Close the underside of a shoulder drum on a desktop training arm, keeping fingers out of its rope drive; 60 are needed a year. Heights are from the arm's link plane, on the drum's axis. A fixed carrier has its underside at -19 mm, with M3 threads 65 mm behind the axis and 11.5 mm to either side; its 32 mm wide arm leaves to the rear between -19 and -9 mm. A turning cover of 75 mm radius ends at -7.5 mm. Inside, the carrier reaches 71 mm radius, a drive spindle reaches 60.6 mm radius at -37.2 mm, and a 13.8 mm clamping washer on the axis lies between -54 and -56 mm, with a screw head down to -58.2 mm. A second drum, 170 mm away, sweeps a 93 mm sphere about its own centre. The part gets knocked and is wiped daily.

The neighbouring drum leaves 170 - 93 = 77 mm round this drum's centre, while the spindle pushes outward from inside. A cone fits between them: the outside stays just within 77 mm, and the 2 mm wall passes the carrier at about 1 mm and the spindle's end at about 1.4 mm.

At this number a mould does not pay. The dish is printed in nylon powder, smoothed and painted, so bosses and ribs come with the shell.

Its rim stops at -8.5 mm and leaves a 1 mm seam under the turning cover. A notch at the rear, open at the top and 5 mm wider than the carrier's arm on each side, lets the dish come off downward for access to the ropes. Two 9 mm bosses, ribbed to the wall, reach up to the carrier. Their screw heads sit deep inside on 3 mm of material, so short screws do. In the middle, a 14.2 mm socket surrounds the clamping washer and takes side knocks off the screws.

CAD program (FreeCAD, mm):

```python
"""Drum dish. Stands still on the yoke, the fixed carrier, whose arm leaves through the notch at the rear (-x)."""

import FreeCAD as App
import Part
from FreeCAD import Vector

shoulder_out = 84
clear_of = {3: 3.4, 4: 4.5, 6: 6.6}
F6900 = (10, 22, 6, 25, 1.5, 13.8)
counterbore_d = 6.2
drum_outline = [(69, 63), (76, 53), (75, -8), (74, -20), (63, -40), (36, -61)]  # the two drums pass each other at all swivel angles
drum_seam = -8
seam_gap = 1
shell_wall = 2
drum_edge = 8
drum_radius = drum_outline[1][0]
dish_screws = [(-65, -11.5), (-65, 11.5)]
dish_boss = 3
socket_play = 0.4
yoke_top = -9
yoke_thick = 10
yoke_arm = 32
yoke_under = yoke_top - yoke_thick
pulley_d = 100
ring_d = F6900[5]
ring_high = 2
shoulder_pulley_z = (-27, -20)
pulley_bearing = shoulder_pulley_z[0]
crank_span = 25
crank_bearing = pulley_bearing - ring_high
axle_foot = crank_bearing - crank_span


def block(x, y, z):
    return Part.makeBox(x[1] - x[0], y[1] - y[0], z[1] - z[0], Vector(x[0], y[0], z[0]))


def holes(spots, d, mouth, floor):
    """Round holes from mouth down to floor."""
    return [Part.makeCylinder(d / 2, mouth - floor, Vector(x, y, floor)) for x, y in spots]


centre = [(0, 0)]


def outward(a, b):
    """Unit normal of the outline's side from a to b."""
    return Vector(a.z - b.z, 0, b.x - a.x).normalize()


def drum_solid(wall):
    """The drum's outside, or with a wall the room inside it."""
    corners = [Vector(r, 0, z) for r, z in [(0, drum_outline[0][1]), *drum_outline, (0, drum_outline[-1][1])]]
    start = corners[0] - Vector(0, 0, wall)
    last = corners[-1] + Vector(0, 0, wall)
    edges = []
    at = start
    for before, corner, after in zip(corners, corners[1:], corners[2:]):
        n1, n2 = outward(before, corner), outward(corner, after)
        mitre = (n1 + n2) * (1 / (1 + n1.dot(n2)))
        if abs(corner.z - drum_outline[1][1]) > 1 and abs(corner.z - drum_seam) > 1:
            middle = corner - mitre * drum_edge
            r = drum_edge - wall
            a, b = middle + n1 * r, middle + n2 * r
            top = middle + (n1 + n2).normalize() * r
            edges += [Part.LineSegment(at, a).toShape(), Part.Arc(a, top, b).toShape()]
            at = b
        else:
            point = corner - mitre * wall
            edges.append(Part.LineSegment(at, point).toShape())
            at = point
    edges += [Part.LineSegment(at, last).toShape(), Part.LineSegment(last, start).toShape()]
    return Part.Face(Part.Wire(edges)).revolve(Vector(0, 0, 0), Vector(0, 0, 1), 360)


def drum_shell(screws, level, end, socket, mouth):
    """With screw bosses from level to the wall at end, and in the middle a socket that takes knocks off them."""
    room = drum_solid(shell_wall)
    for boss in holes(screws, 9, level, end):
        room = room.cut(boss)
    for x, y in screws:
        room = room.cut(block((-drum_radius, x), (y - 1.5, y + 1.5), (end, level - 1)))
    room = room.cut(holes(centre, socket + socket_play + 2 * shell_wall, mouth, end)[0])

    shell = drum_solid(0).cut(room)
    r = (socket + socket_play) / 2
    shell = shell.cut(holes(centre, 2 * r, mouth, end + shell_wall)[0])
    return shell.cut(Part.makeCone(r, r + 0.5, 0.5, Vector(0, 0, mouth - 0.5)))


end = drum_outline[-1][1]
dish = drum_shell(dish_screws, yoke_under, end, ring_d, axle_foot - 0.5)
dish = dish.cut(block((-shoulder_out, shoulder_out), (-shoulder_out, shoulder_out), (drum_seam - seam_gap / 2, drum_outline[0][1] + 1)))
dish = dish.cut(block((-shoulder_out, -pulley_d / 2), (-yoke_arm / 2 - 5, yoke_arm / 2 + 5), (yoke_under, drum_seam)))
for hole in holes(dish_screws, clear_of[3], yoke_under, end) + holes(dish_screws, counterbore_d, yoke_under - dish_boss, end):
    dish = dish.cut(hole)

result = dish.removeSplitter()
Part.show(result)
```
